This is the lower half of a folding two-blade drone propeller's centre: it sits on the rotor shaft and, with a cap above, holds the blades' pivots. With z = 0 at the top of the arm, the shaft is 1.96 mm thick with a 1.25 mm cross hole at z = 9.4, the arm's pod below peaks at z = 5.4, and the cap's underside is at 10.8; two 3.3 mm pivot pins with screw pilots come down from the cap to z = 7.4, 6.8 mm to each side of the axis, and each carries a blade eye 7.4 mm across that lies between z = 8.2 and 10.7 and must fold to about 100° either way. At 9,500 rpm each blade pulls outward with 28 N, and the rotor passes 11 mN m and 1.05 N of lift to the shaft; with four rotors on a drone, 400,000 a year are needed.

The hub has to hold the free ends of the pivot pins and lock onto the shaft. I mould it in ABS, with one side core for the cross hole.

A plate 21 x 8 mm and 1.6 mm thick lies under the blades. Each pin's tip stands in a socket 3.33 mm across and 0.7 mm deep, so the pin is held at both ends. If the socket takes half of the 28 N, and 0.2 mm of its depth is lost to a lead-in on the pin, it bears 14/(3.3 x 0.5) = 8 MPa. A 1.6 mm hole below each socket passes a screw that draws the cap down.

Between the blade eyes rises a block of 5.2 x 7 mm, up to the cap. It gives the cross screw material on both sides of the shaft, with clearance on the head's side and a 1 mm pilot beyond. Its corners also stop the blades at the end of their fold.

Under the plate a foot 3.8 mm across ends 0.2 mm above the pod. If somebody presses on the rotor, the foot lands there.

The part in build123d (millimetres):

```python
"""Hub."""

from build123d import *

CLEAR = 1.6
POD_CAP = [(11.8, 1), (9.7, 3), (7.4, 4.3), (5, 5.1), (3.2, 5.4)]  # radius, height
END_FLOAT = 0.25
DRAWN_DROP = 0.05
SHAFT_D = 2
GROUND_D = SHAFT_D - 0.04  # both ends of the shaft, which run in the bushes' ISO 2795 bore
PIVOT_R = 6.8
HUB_L, HUB_W, HUB_Z = 21, 8, (5.7, 6.5, 8.1, 10.8)  # stem, plate, block, cap
HUB_LAND_D = 3.8  # under the stem
PIVOT_D, EYE_D = 3.3, 7.4
PIVOT_SOCKET = 0.7
PIVOT_PLAY = 0.03
CROSS_SCREW_D = 1.2
CROSS_SCREW_Y = -3.5
CROSS_SCREW_Z = 9.4


def rod(x, y, d, z0, z1):
    return Solid.make_cylinder(d / 2, abs(z1 - z0), Plane((x, y, min(z0, z1))))


def cross_hole(start):
    """The cross screw's clearance hole and pilot, from y = start."""
    axis = lambda y: Plane((0, y, CROSS_SCREW_Z), z_dir=(0, 1, 0))
    return Solid.make_cylinder(CROSS_SCREW_D / 2 + 0.05, -start, axis(start)) + Solid.make_cylinder(0.5, HUB_W / 2 + 0.5, axis(0))


stem, plate, blades, cap = HUB_Z
with BuildPart() as hub:
    with BuildSketch(Plane.XY.offset(plate)):
        SlotOverall(HUB_L, HUB_W)
    extrude(amount=blades - plate)
    with BuildSketch(Plane.XY.offset(stem)):
        Circle(2.8)
    extrude(amount=plate - stem)
    add(rod(0, 0, HUB_LAND_D, POD_CAP[-1][1] + END_FLOAT - DRAWN_DROP, stem))
    with BuildSketch(Plane.XY.offset(blades)):
        RectangleRounded(2 * PIVOT_R - EYE_D - 1, -2 * CROSS_SCREW_Y, 0.8)
    extrude(amount=cap - blades)
    Hole((GROUND_D + 0.06) / 2)
    with Locations((PIVOT_R, 0, blades), (-PIVOT_R, 0, blades)):
        CounterBoreHole(CLEAR / 2, (PIVOT_D + PIVOT_PLAY) / 2, PIVOT_SOCKET)
    add(cross_hole(-HUB_W), mode=Mode.SUBTRACT)

result = hub.part
```
